Inside a plasma hand torch, this earthed tube surrounds the live electrode; the arc strikes to it. It also holds the ceramics and joins the nozzle to the torch's body.

From its front face, along the axis:
- Nozzle: M16 x 1, enters 9 mm and seats on the face; bore 9 mm at its inner end.
- Electrode: 5 mm thick with a rounded tip at 24 mm; it widens to 9 mm by 33 mm.
- Ceramics: 25.8 mm outside, 20 mm bore, from 31 to 61 mm.
- Body: male M28 x 1, stops against the rear face at 75 mm, thread from 65.5 mm.
- Grip around it: bore 36 mm, narrowing to 21 mm at the front. Cooling air flows between.
- Ignition: 10 kV peak at most; allow 3.7 kV per mm of gap.
- With the nozzle off, a 12 mm test finger must not touch the electrode.
- About 200 °C, but far hotter toward the front: the nozzle's root reaches 480 °C after a long run at full power. Opened with spanners.
- 400 a year.

One piece has to be conductor, hot wall and housing, so I turn it from stainless 304, which resists scaling well beyond the 480 °C of the nozzle's root.

The throat is 9 mm, which leaves 2 mm round the electrode. That strikes at about 7.5 kV, while 3 mm would need 11 kV. The throat starts 12 mm behind the front face and the electrode's tip lies 12 mm further in, where no finger fits.

A 118 degree funnel opens the throat to the ceramics' 20 mm bore. Their seat is bored 26 mm, a loose fit with 0.1 mm all round. It is cut in one chucking with throat and rear thread, so the electrode's gap stays even.

Outside, the waist is 29 mm. Its 1.5 mm wall carries less heat backward and leaves 3.5 mm for cooling air. The rear collar is 32 mm, for a 2 mm wall over the M28 thread. Two flats, 24 mm apart, take a spanner near the front.

The model, in FreeCAD:

```python
"""Discharge tube. z runs backward from the nozzle's tip; the tube's front face lies at z = 37."""

import math
import FreeCAD as App
import Part
from FreeCAD import Vector

EDGE_BREAK = 0.3
NOZZLE_L = 37
CONE_END = 60
NOZZLE_THREAD = 16
TUBE_THREAD = 28
UNDERCUT_L = 2
RECESS = 0.4
NOZZLE_END = 46
TUBE_END = 112
THREAD_SPARE = 1  # an inside thread runs on past its mate
TUBE_RELIEF = NOZZLE_END + THREAD_SPARE
TUBE_D = 32
TUBE_WAIST = 29
TUBE_NOSE = 19
TUBE_COLLAR = 99
THROAT_D = 9
CHANNEL_D = 20
CERAMIC_BORE = 26
TUBE_SPANNER = 24
TUBE_FLATS_END = 66
FUNNEL_ANGLE = 118
LINER_START = 68
SEAT_THREAD_START = 102.5


def turned(*outline):
    """A turned piece, from the (diameter, z) corners of its half section."""
    points = [Vector(d / 2, 0, z) for d, z in outline]
    half = Part.Face(Part.makePolygon(points + points[:1]))
    return half.revolve(Vector(0, 0, 0), Vector(0, 0, 1), 360)


def spanner_flats(piece, start, end, across):
    """Cuts two flats, square to y, on the piece."""
    size = (TUBE_D, TUBE_D, end - start)
    back = Part.makeBox(*size, Vector(-TUBE_D / 2, across / 2, start))
    front = Part.makeBox(*size, Vector(-TUBE_D / 2, -across / 2 - TUBE_D, start))
    return piece.cut(back).cut(front)


neck, funnel = TUBE_RELIEF + UNDERCUT_L, (CHANNEL_D - THROAT_D) / 2 / math.tan(math.radians(FUNNEL_ANGLE / 2))
tube = turned(
    # outside, upwards
    (TUBE_NOSE - 2 * EDGE_BREAK, NOZZLE_L),
    (TUBE_NOSE, NOZZLE_L + EDGE_BREAK),
    (TUBE_NOSE, neck),
    (TUBE_WAIST, CONE_END + 1),
    (TUBE_WAIST, TUBE_COLLAR - 2),
    (TUBE_D, TUBE_COLLAR),
    (TUBE_D, TUBE_END - EDGE_BREAK),
    (TUBE_D - 2 * EDGE_BREAK, TUBE_END),
    # bore, downwards
    (TUBE_THREAD + 2 * EDGE_BREAK, TUBE_END),
    (TUBE_THREAD, TUBE_END - EDGE_BREAK),
    (TUBE_THREAD, SEAT_THREAD_START),
    (TUBE_THREAD + RECESS, SEAT_THREAD_START),
    (TUBE_THREAD + RECESS, SEAT_THREAD_START - UNDERCUT_L),
    (CERAMIC_BORE, SEAT_THREAD_START - UNDERCUT_L),
    (CERAMIC_BORE, LINER_START),
    (CHANNEL_D, LINER_START),
    (THROAT_D, LINER_START - funnel),
    (THROAT_D, neck),
    (NOZZLE_THREAD + RECESS, neck),
    (NOZZLE_THREAD + RECESS, TUBE_RELIEF),
    (NOZZLE_THREAD, TUBE_RELIEF),
    (NOZZLE_THREAD, NOZZLE_L + EDGE_BREAK),
    (NOZZLE_THREAD + 2 * EDGE_BREAK, NOZZLE_L),
)
tube = spanner_flats(tube, neck, TUBE_FLATS_END, TUBE_SPANNER)

result = tube
Part.show(result)
```
